Cover for a clip-on light meter's chassis; 10,000 a year. Datum: dial axis and cover's top face, +y toward the nose, −x the front.

- Chassis walls are 32.6 mm wide, from an arched end at y −48.8 to a 9.8 mm radius nose about (0, 15). They stand on a ledge 16.5 mm down and rise to 6.8 mm down. Inner parts rise to 0.9 mm below the top face.
- Through the top: turning journal 7.8 mm at (0, 0); shaft 3.3 mm at (−9.5, −41.3); stem 5 × 2 mm at (6.5, −45.1); window spigot between radii 17.7 and 28.7 mm, 28.4 mm wide, toward −y.
- Through the front: stem 5 × 1.3 mm at y −33.9, 3.05 down; spigot 6 mm at y −17.5, 10.5 down; 1.5 mm pegs at y −3 and −9.5, 5.5 down.
- Stop both stems after 2.5 mm toward +y.
- Three 1.6 mm screws, 90° heads, 11.2 down: x ±8.5 and nose tip.
- Resist sweat; mark dial index (at 72° from +x, outside the dial's 16.7 mm radius), ranges (at 15° and 75° about the 3.3 mm shaft, outside its knob's 5.3 mm radius) and slider direction.

Only 0.9 mm is free above the inner parts, so the wall must be thin and still stand handling. I draw it from 0.6 mm C260 brass, which leaves 0.3 mm clear. The top edge has a 1.8 mm outer radius, so the inner one is 1.2 mm, two walls. That is too tight for the draw: its punch wants about four walls, 2.4 mm, or the brass tears. So the shell is drawn with a 2.4 mm inner radius, and a second strike sharpens the edge to 1.2 mm before piercing.

The openings are pierced after drawing, so the draw cannot distort them. The journal gets an 8.0 mm hole, 0.1 mm clear all round. Each stem slot is 2.7 mm longer than its stem: 0.2 mm free at rest, and the far end stops the stem at 2.5 mm.

The screw holes are 2.2 mm, countersunk to 3 mm, so the heads sit in the thin wall. The index, two range dots and an arrow are sunk 0.2 mm, leaving 0.4 mm of metal.

Drawn brass can crack in service from locked-in stress, so the shell is stress relieved. Satin chrome over about 10 µm of nickel then resists sweat.

The model, in CadQuery:

```python
"""Shell."""

import math
import cadquery as cq

WIDTH, END_Y, END_R, CORNER_R, KNOB_Y, NOSE_R = 34, -49.5, 50, 4.5, 15, 10.5
SHELL_T = 0.6
EDGE_R = 1.8
FLOOR = -16.5
SCREW_X, SCREW_Z, SCREW_HEAD = 8.5, -11.2, 3
SCREW_HOLE = 2.2
SHELL_Z, MARK_DEEP = FLOOR + 0.1, 0.2
WINDOW_W = 29.8
WINDOW_IN = 17
WINDOW_OUT = 29.4
OPENING_LAP = 0.55
INDEX_ANGLE = 72
HUB_JOURNAL = 7.8
STROKE = 2.5
STEM_AT, STEM_T, TEST_STEM_AT, TEST_STEM_T = (6.5, -45.1), 2, (-33.9, -3.05), 1.3
STEM_W = 5
RANGE_AT = (-9.5, -41.3)
RANGE_ANGLE = 15
RANGE_TURN = 60
LENS_Y = -17.5
LENS_Z = -10.5
PLATE_AT = (-4.5, -5.5)
PLATE_PEGS = (-1.5, 5)
BEZEL_SEAT = 6
RANGE_SHAFT = 3


def polar(r, angle, about=(0, 0)):
    return about[0] + r * math.cos(math.radians(angle)), about[1] + r * math.sin(math.radians(angle))


def sector(r0, r1, a0, a1):
    mid = (a0 + a1) / 2
    return (
        cq.Workplane("XY")
        .moveTo(*polar(r0, a0))
        .lineTo(*polar(r1, a0))
        .threePointArc(polar(r1, mid), polar(r1, a1))
        .lineTo(*polar(r0, a1))
        .threePointArc(polar(r0, mid), polar(r0, a0))
        .close()
    )


END_TILT = math.degrees(math.asin(SCREW_X / END_R))
SCREW_PLANES = [
    cq.Plane(origin=(*polar(END_R, a, (0, END_Y + END_R)), SCREW_Z), xDir=(0, 0, 1), normal=(*polar(1, a), 0))
    for a in (270 - END_TILT, 270 + END_TILT)
]
SCREW_PLANES += [cq.Plane(origin=(0, KNOB_Y + NOSE_R, SCREW_Z), xDir=(0, 0, 1), normal=(0, 1, 0))]


def plan(inset=0):
    """The case from above: an arched end, straight sides, and a nose over the coupling knob."""
    half, nose = WIDTH / 2 - inset, NOSE_R - inset
    lean = math.degrees(math.asin((half - nose) / KNOB_Y))
    corner = END_Y + END_R - math.sqrt((END_R - inset) ** 2 - half**2)
    return (
        cq.Workplane("XY", origin=(0, 0, SHELL_Z))
        .moveTo(-half, corner)
        .threePointArc((0, END_Y + inset), (half, corner))
        .lineTo(half, 0)
        .threePointArc(polar(half, lean / 2), polar(half, lean))
        .lineTo(*polar(nose, lean, (0, KNOB_Y)))
        .threePointArc((0, KNOB_Y + nose), polar(nose, 180 - lean, (0, KNOB_Y)))
        .lineTo(*polar(half, 180 - lean))
        .threePointArc(polar(half, 180 - lean / 2), (-half, 0))
        .close()
    )


def window(inset=0):
    half, r_in, r_out = WINDOW_W / 2 - inset, WINDOW_IN + inset, WINDOW_OUT - inset
    y_in, y_out = -math.sqrt(r_in**2 - half**2), -math.sqrt(r_out**2 - half**2)
    return (
        cq.Workplane("XY")
        .moveTo(-half, y_in)
        .lineTo(-half, y_out)
        .threePointArc((0, -r_out), (half, y_out))
        .lineTo(half, y_in)
        .threePointArc((0, -r_in), (-half, y_in))
        .close()
        .extrude(2 * SHELL_T, both=True)
        .edges("|Z")
        .fillet(1.6 - inset)
    )


def cup(inset):
    """The shell's outer form (inset 0) or the room in it."""
    body = plan(inset).extrude(-SHELL_Z - inset)
    body = body.edges("|Z").edges("<Y").fillet(CORNER_R - inset)
    return body.faces(">Z").edges().fillet(EDGE_R - inset)


def shell_marks():
    """The dial's index, the two range dots and the slider's arrow."""
    arrow = [(0, 2.2), (-1.6, 0), (-0.35, 0), (-0.35, -4), (0.35, -4), (0.35, 0), (1.6, 0)]
    return (
        sector(18, 19.8, INDEX_ANGLE - 3.5, INDEX_ANGLE + 3.5)
        .pushPoints([polar(6.5, a, RANGE_AT) for a in (RANGE_ANGLE, RANGE_ANGLE + RANGE_TURN)])
        .circle(1.1)
        .polyline([(10.2 + x, -32.5 + y) for x, y in arrow])
        .close()
        .extrude(-MARK_DEEP)
    )


def shell_openings():
    """What is pierced in the top, and in the front wall (y and z). The slots' far ends stop the sliders."""
    slot = (
        cq.Workplane("XY")
        .moveTo(STEM_AT[0], STEM_AT[1] + STROKE / 2 - 0.1)
        .rect(STEM_W + 0.5, STEM_T + STROKE + 0.2)
        .extrude(2 * SHELL_T, both=True)
        .edges("|Z")
        .fillet(0.2)
    )
    holes = (
        cq.Workplane("XY")
        .circle(HUB_JOURNAL / 2 + 0.1)
        .moveTo(*RANGE_AT)
        .circle(RANGE_SHAFT / 2 + 0.3)
        .extrude(2 * SHELL_T, both=True)
    )
    top = window(OPENING_LAP).union(slot).union(holes)

    wall = cq.Workplane("YZ", origin=(-WIDTH / 2, 0, 0))
    side_slot = (
        wall.moveTo(TEST_STEM_AT[0] + STROKE / 2 - 0.1, TEST_STEM_AT[1])
        .rect(STEM_W + STROKE + 0.2, TEST_STEM_T + 0.5)
        .extrude(2 * SHELL_T, both=True)
        .edges("|X")
        .fillet(0.2)
    )
    side_holes = (
        cq.Workplane("YZ", origin=(-WIDTH / 2, 0, 0))
        .moveTo(LENS_Y, LENS_Z)
        .circle(BEZEL_SEAT / 2 + 0.1)
        .pushPoints([(PLATE_AT[0] - u, PLATE_AT[1]) for u in PLATE_PEGS])
        .circle(0.85)
        .extrude(2 * SHELL_T, both=True)
    )
    return top, side_slot.union(side_holes)


top, side = shell_openings()
shell = cup(0).cut(cup(SHELL_T)).cut(shell_marks()).cut(top).cut(side)
for plane in SCREW_PLANES:
    shell = (
        shell.copyWorkplane(cq.Workplane(plane))
        .pushPoints([(0, 0)])
        .cskHole(SCREW_HOLE, SCREW_HEAD, 90, depth=2 * SHELL_T)
    )

result = shell
```
